A drone's motor tilts in a fork at the end of an arm. The fork is split along its middle plane; you design the half that takes the screw heads. Datum: tilt axis and middle plane, x into the arm.

Bearing: 8 x 16 x 5, from 5 to 10 off the plane, loaded with 240 N. The motor's lever is 9 thick and 10 wide. In hover it points 79° from x; from there it swings from -5° to 90°, with a stop 3° beyond each end that takes 4 N m.

The arm ends at x 22. Its socket runs to x 47, from y -17.15 to 6.15, 14.3 wide, with an M3 screw from each side at (35.5, -2.5). Up to x 24 its mouth is wider, from y -18.7 to 7.7. A 4 mm link passes below y -5.4. Three motor wires, 4.3 mm together, come from the arm and leave sideways near x 15.5, in a sleeve 5 across, through a plastic guide of 9.7 x 11.7 that is glued into the cheek. The crank pin, 14 from the axis at 227°, must be reachable in hover; its head, 7 across, turns with the lever and reaches 7.6 off the plane.

A fairing of 24.6 inner radius, with a slot 24.6 wide, turns round the fork. 200 a year.

Bearing seat, stops and spigot must agree closely, so I mill them from 7075 plate in two set-ups.

The cheek has a 21 mm radius and is 11 mm thick, which leaves 1.3 mm to the edge of the fairing's slot. Rounding its edge by 3 mm widens the gap inside the fairing to about 2 mm.

A 16 mm seat ends in a shoulder for the outer ring. The pocket is 5 mm deep where the lever swings, and its end faces are the hard stops. Round the bearing's boss it goes down to 9 mm.

The spigot is 7 mm thick, so the two halves have 0.15 mm of play on each side of the socket, and reaches x 46. Grooves in it pass link and wires. A 10 x 12 mm slot lets the wires out, and an 8 mm hole gives access to the crank pin. Two M2.5 screws with sunk heads close the fork, and two 2 mm dowels align its halves.

CAD program (build123d, mm):

```python
"""Fork cap."""

import math
from build123d import *

FRONT_BALL, REAR_BALL = (14, 318, 12), (818, 450, 10.7)  # front and rear tilt axes: distance behind the drone's nose, height, slope of the link inside the arm
FORK_R, FORK_T, FORK_EDGE = 21, 11, 3  # one half
NECK = (22, 10)  # distance to the arm's end, top of the neck
SPIGOT = (46, -17, 6, 7)  # its end, bottom, top, half width
POCKET_R, POCKET_DEPTH, BOSS_R, GAP = 19, 9.5, 10, 5  # room for the cradle, which is the motor's lever; the pocket is cut 0.5 less than POCKET_DEPTH; GAP is half the space between the bearings
BEARING = (8, 16, 5)  # 688
FORK_SCREWS, FORK_DOWELS = ((12.8, 11.9, 4.4), (29, -2.5, 4.4)), ((41, -2.5), (-17.5, -5.7))  # x, y, grip of a screw
ARM_SCREW, PIN_HOLE_D = (35.5, -2.5, 11), 8  # holds the fork in its arm from each side: x, y, top of its head; the way to the crank pin
DOWEL_DEPTH = 5.6  # the hole in the cheek is blind, and the arm covers the one in the spigot: neither dowel can work out
WIRE_WAY, LINK_WAY = (0.4, 5.1, 5), (-18, -5.4, 2.5)  # from y, to y, depth
WIRE_EXIT = ((15.5, -0.3, 0), 10, 12, 3)  # slot in the cap's cheek: centre, length, width, corner radius
TILT_RANGE, OVERTRAVEL = (-5, 90), 3  # in hover the rotors lean both ways, to steer; degrees from each end to the hard stop
CRADLE_W = 10
CRANK = 14
CRANK_ANGLE = 238.5


def sin(degrees):
    return math.sin(math.radians(degrees))


def cos(degrees):
    return math.cos(math.radians(degrees))


def slab(x, y, z):
    """A box between pairs of coordinates."""
    return Solid.make_box(*(abs(b - a) for a, b in (x, y, z)), Plane((min(x), min(y), min(z))))


def rod(a, b, d):
    a, b = Vector(a), Vector(b)
    return Solid.make_cylinder(d / 2, (b - a).length, Plane(a, z_dir=b - a))


def opening(axis, centre, width, height, radius, depth):
    """A cutter for a window with round corners, along the axis "x", "y" or "z"."""
    plane = {"x": Plane.YZ, "y": Plane.XZ, "z": Plane.XY}[axis]
    with BuildPart() as tool:
        with BuildSketch(Plane(centre, plane.x_dir, plane.z_dir)):
            RectangleRounded(width, height, radius)
        extrude(amount=depth / 2, both=True)
    return tool.part


FORK_SLOPE = (FRONT_BALL[2] + REAR_BALL[2]) / 2
PIN_HOLE = (CRANK * cos(CRANK_ANGLE - FORK_SLOPE), CRANK * sin(CRANK_ANGLE - FORK_SLOPE))


def stop_face(angle, side):
    """Two points of the face that the cradle's flank meets, when it points at that angle."""
    return [(r * cos(angle) - side * CRADLE_W / 2 * sin(angle), r * sin(angle) + side * CRADLE_W / 2 * cos(angle)) for r in (12, 30)]


def fork_outline():
    with BuildSketch() as outline:
        Circle(FORK_R)
        Polygon((0, -FORK_R), (NECK[0], -FORK_R), NECK, (0, NECK[1]), align=None)
        fillet(outline.vertices().sort_by_distance((18.5, NECK[1], 0))[0], 5.1)
    return outline.sketch


def fork_spigot():
    end, bottom, top, _ = SPIGOT
    with BuildSketch() as spigot:
        Polygon((NECK[0] - 1, -FORK_R), (NECK[0], -FORK_R), (NECK[0], bottom), (end - 1, bottom), (end, bottom + 1), (end, top - 1), (end - 1, top), (NECK[0], top), NECK, (NECK[0] - 1, NECK[1]), align=None)
        fillet([v for v in spigot.vertices() if v.X == NECK[0] and bottom <= v.Y <= top], 1.6)
    return spigot.sketch


def fork_room(deep):
    """Where the cradle swings: the deep part goes round the bearing's boss."""
    hover = 90 - FORK_SLOPE
    first, last = stop_face(hover + TILT_RANGE[0] - OVERTRAVEL, -1), stop_face(hover + TILT_RANGE[1] + OVERTRAVEL, 1)
    with BuildSketch() as room:
        Circle(POCKET_R)
        with Locations(FORK_SCREWS[0][:2]):
            Circle(3.3, mode=Mode.SUBTRACT)
        with Locations(FORK_DOWELS[1]):
            Circle(2.4, mode=Mode.SUBTRACT)
        for centre in (FORK_SCREWS[0][:2], FORK_DOWELS[1]):
            fillet(room.vertices().sort_by_distance((*centre, 0))[:2], 1.6)
        if deep:
            Circle(BOSS_R, mode=Mode.SUBTRACT)
        else:
            Polygon(first[0], first[1], (-25, 40), last[1], last[0], (0, 0), align=None)
    return room.sketch


cap = True

with BuildPart() as half:
    extrude(fork_outline(), amount=FORK_T)
    fillet(half.edges().group_by(Axis.Z)[-1].filter_by(lambda e: e.center().X < NECK[0] - 0.1), FORK_EDGE)
    extrude(fork_spigot(), amount=SPIGOT[3])
    extrude(fork_room(False), amount=GAP, mode=Mode.SUBTRACT)
    extrude(fork_room(True), amount=POCKET_DEPTH - 0.5, mode=Mode.SUBTRACT)
    add([slab((12, SPIGOT[0] + 1), (low, high), (-1, depth)) for low, high, depth in (WIRE_WAY, LINK_WAY)] + [slab((0, 12), (LINK_WAY[0], -12), (-1, LINK_WAY[2]))], mode=Mode.SUBTRACT)
    # H7 seat of the bearing, with a lead-in and a shoulder for the outer ring
    add([rod((0, 0, 0), (0, 0, GAP + BEARING[2]), BEARING[1]), rod((0, 0, 0), (0, 0, FORK_T), BEARING[1] - 2.5), Pos(0, 0, GAP) * Solid.make_cone(BEARING[1] / 2 + 0.3, BEARING[1] / 2, 0.3)], mode=Mode.SUBTRACT)
    add([rod((x, y, 0), (x, y, depth), 2) for (x, y), depth in zip(FORK_DOWELS, (FORK_T, DOWEL_DEPTH))] + [rod((x, y, 0), (x, y, FORK_T), 2.7 if cap else 2.5) for x, y, _ in FORK_SCREWS], mode=Mode.SUBTRACT)
    add(rod((*ARM_SCREW[:2], 0), (*ARM_SCREW[:2], FORK_T), 3), mode=Mode.SUBTRACT)
    if cap:
        add([rod((x, y, grip), (x, y, FORK_T), 4.8) for x, y, grip in FORK_SCREWS] + [rod((*PIN_HOLE, 0), (*PIN_HOLE, FORK_T), PIN_HOLE_D)], mode=Mode.SUBTRACT)
        add(opening("z", WIRE_EXIT[0], *WIRE_EXIT[1:], 2 * FORK_T + 2), mode=Mode.SUBTRACT)

result = half.part
```
